Under the front bumper of a delivery robot, four webs stiffen a 2 mm steel tray and hold up the 30 mm high tube behind its nose. Take the line of the tray's M8 screws and the underside of its rear part as datum: the tray steps down by 22 mm, with bends of 2 mm inside radius and the step's rear face 17 mm ahead of the screws, the tube's rear face is 91 mm ahead and reaches from 22 to 52 mm down, and the frame member above ends 30 mm behind the screws. A foot presses down on the tube's front with 800 N, 101 mm ahead of the screws, and one web may have to take it all; a driver must also reach an M4 screw from the side, through the webs, at 7 mm ahead and 37 mm down, nothing may hang lower than the tube, and 400 are needed a year.

One foot on one web is a cantilever, so depth matters more than thickness. The web is flat 3 mm S355, laser cut, tumbled and welded under the tray.

Ahead of the step it is 30 mm deep, the full height of the tube, and ends against the tube's rear face. The weakest section is at the step: 800 N x 84 mm on 450 mm³ is 149 MPa, well under 355 even without the tray's help. Behind the step it fills the space up to the tray and is 52 mm deep at the screws, where the moment is largest. From there it tapers to 12 mm at the end of the frame member, since the moment falls away.

The upper corner behind the step is cut off by 3 mm to clear the tray's inside bend, so the web seats on both faces. An 8 mm hole in line with the M4 screw lets the driver through. All four webs are alike, so none can be welded in the wrong place.

The part in build123d (millimetres):

```python
"""Front bumper rib.

x runs to the rear and z up. The tray's M8 screws are at x = 27, and the underside of its rear part is at z = 138.
The hoop is the tube that the web holds up.
"""

from build123d import *

HEM = 140
SKIN = 2
PLATE = 3
FRONT_BAY = 57
BUMPER_SCREW_X = 27
TRAY_Z = 118
TRAY_NOSE = -74
TRAY_STEP = 8
HOOP_H = 30
HOOP_T = 10
EDGE_SCREW_X = 20
BUMPER_RIB_TAIL = 12
DRIVER_HOLE = 8


def bumper_rib(*line):
    """A web under a tray, from the hoop back past the screws; line is its upper edge, from the hoop. Its hole lets a driver reach the M4 screw from the side."""
    (nose, top), under = line[0], HEM - SKIN
    with BuildPart() as part:
        with BuildSketch(Plane.XZ):
            Polygon(*line, (FRONT_BAY, under), (FRONT_BAY, under - BUMPER_RIB_TAIL), (BUMPER_SCREW_X, top - HOOP_H), (nose, top - HOOP_H), align=None)
            with Locations((nose - HOOP_T - TRAY_NOSE + EDGE_SCREW_X, top - HOOP_H / 2)):
                Circle(DRIVER_HOLE / 2, mode=Mode.SUBTRACT)
        extrude(amount=PLATE / 2, both=True)
    return part.part


step, low, high = TRAY_STEP + SKIN, TRAY_Z - SKIN, HEM - SKIN

result = bumper_rib((TRAY_NOSE + HOOP_T, low), (step, low), (step, high - PLATE), (step + PLATE, high))
```
